The shin tube of an instrumented prosthetic leg links the ankle's receiver to a sensor module. Heights are from the tube's lower end, in mm.

- Below: a stub enters the tube and is bonded in, with a glue line of 0.1. It tapers from 28.0 diameter near the tube's mouth to 25.2 at height 48.5, and ends at 50. At its root, a 15° cone, 29.2 across at height 0, must stop and centre the tube.
- Above: a slit clamp with a 30.0 bore, from height 93 to a shoulder at 125. The tube must slide in by hand and turn when the clamp is slack.
- Loads at every step: 950 N along the tube, bending from 140 N m one way to 45 N m the other, and 5.5 N m of twist.
- Visible part of the leg; indoor use, some sweat.
- Quantity: 50 a year.

Bending decides the wall. Stock 7075-T6 tube with a 25.4 mm bore, turned to 29.94 mm, has a modulus of 1,270 mm³. At 140 N m that is 110 MPa, with 5 MPa of compression on top. The reverse load gives 35 MPa. Strength is ample; fatigue life has to be proved by test.

The outside leaves 0.06 mm of play in the clamp, enough to slide and turn, and little for the clamp to close. The tube is 125 mm long and meets the shoulder, so its depth needs no measuring.

The lower bore is turned to the stub's taper plus 0.1 mm all round. The wall thus thins toward the mouth as the stub thickens, and the glue hands the bending over gradually. A matching 15° cone in the mouth centres the tube and keeps the glue line open. The upper edge has a 0.4 mm chamfer. It is anodised blue.

CAD program (build123d, mm):

```python
"""Pylon."""

import math
from build123d import *

ANKLE_TOP = 93  # top of the foot's ankle, above the floor
CLAMP_Z = 229  # lower end of the sensor module's clamp, above the floor; the part itself starts at its own lower end
DOME_BASE_H = 15
LOWER_CENTRE = ANKLE_TOP - DOME_BASE_H
PYLON_D, PYLON_PLAY, CLAMP_DEPTH = 30, 0.06, 32
PYLON_BORE = 25.4  # the bore of the stock tube
PYLON_SEAT_H = 58
PYLON_SEAT_ANGLE, PYLON_LAND, GLUE_LINE = 15, 0.35, 0.1  # the pylon's mouth stops on this cone, which centres it and keeps the glue line open
STUB_D, STUB_L, STUB_ROOT, STUB_NOSE = 28, 50, 12, (0.4, 1.5)  # the receiver's stub, bonded into the pylon; from its root it tapers to the tube's bore
PYLON_L = CLAMP_Z + CLAMP_DEPTH - LOWER_CENTRE - PYLON_SEAT_H
UP = (Align.CENTER, Align.CENTER, Align.MIN)


def rounded(corners):
    """A face in the XY plane from corners (x, y) or (x, y, radius)."""
    points, ends = [Vector(c[0], c[1]) for c in corners], []
    for k, (p, c) in enumerate(zip(points, corners)):
        a, b, r = (points[k - 1] - p).normalized(), (points[(k + 1) % len(points)] - p).normalized(), c[2] if len(c) > 2 else 0
        half = math.acos(a.dot(b)) / 2
        ends.append((p + a * (r / math.tan(half)), p + (a + b).normalized() * (r / math.sin(half) - r), p + b * (r / math.tan(half))) if r else (p, None, p))
    edges = []
    for (start, middle, end), (following, _, _) in zip(ends, ends[1:] + ends[:1]):
        edges += [Edge.make_three_point_arc(start, middle, end)] if middle else []
        edges += [Edge.make_line(end, following)] if (following - end).length > 1e-5 else []
    face = Face(Wire(edges))
    return face if face.normal_at().Z > 0 else -face


def turned(corners):
    """Revolves a half section of corners (radius, z) about Z."""
    return Solid.revolve(Plane.XZ * rounded(corners), 360, Axis.Z)


PYLON_R, PYLON_EDGE = (PYLON_D - PYLON_PLAY) / 2, 0.4


def pylon_seat(r):
    """How far above the pylon's end its conical seat has this radius."""
    return (PYLON_R - PYLON_LAND - r) / math.tan(math.radians(PYLON_SEAT_ANGLE))


PYLON_INSIDE = [(PYLON_R - PYLON_LAND, 0), (STUB_D / 2 + GLUE_LINE, pylon_seat(STUB_D / 2 + GLUE_LINE), STUB_ROOT), (PYLON_BORE / 2, STUB_L - STUB_NOSE[1])]

with BuildPart() as part:
    Cylinder(PYLON_R, PYLON_L, align=UP)
    chamfer(part.edges().sort_by(Axis.Z)[-1], PYLON_EDGE)
    Hole(PYLON_BORE / 2)
    add(turned([(0, 0), *PYLON_INSIDE, (0, PYLON_INSIDE[-1][1])]), mode=Mode.SUBTRACT)

result = part.part
```
